Sensor leads run along both sides of a cart's frame, close under the deck, and need a protected way. Design the guide for one quarter of the cart.

Distances run from the cart's middle toward one end. Cross plates stand at 0, 570, 870 and 1,170 mm; the first, second and fourth are 12 thick and the third 20. All four have 32.5 mm holes in line. Up to two leads of 5 mm pass through the guide. Just before the plate at 0 one turns down to a sensor, with a bend radius of 17 mm, and the other runs on through that plate. Both leave again beyond the plate at 1,170. Rubber bushes 12 mm deep will line both mouths. 240 are needed a year.

Plain round tube threads through the holes at 570, 870 and 1,170 and needs no brackets. I take 32 × 3 in S235, which leaves 0.5 of play in the holes and a 26 bore, ample for two 5 mm leads once the bushes are in. The 3 mm wall can be fillet-welded to the 12 mm plates. Those at 570 and 1,170 hold it.

It is sawn 1,140 long and lies from 60 to 1,200. The inner end stops 54 short of the first plate's face, so the sensor's lead has room for its bend. The outer end stands 24 proud of the last plate, clear of the weld. The ends stay square for the bushes.

CAD program (build123d, mm):

```python
"""Conduit. It lies along z; z = 0 is its inner end, 60 from the cart's middle."""

from build123d import *

CONDUIT_D = 32
CONDUIT_T = 3
CONDUIT_YS = (60, 1200)


def rod(d, start, end, mode=Mode.ADD):
    """A cylinder along z."""
    with Locations((0, 0, (start + end) / 2)):
        Cylinder(d / 2, abs(end - start), mode=mode)


def bore(d, start, end):
    rod(d, start, end, Mode.SUBTRACT)


def ring(inside, outside, width):
    with BuildPart() as piece:
        rod(outside, 0, width)
        bore(inside, 0, width)
    return piece.part


def conduit(start, end):
    return ring(CONDUIT_D - 2 * CONDUIT_T, CONDUIT_D, end - start)


result = conduit(*CONDUIT_YS)
```
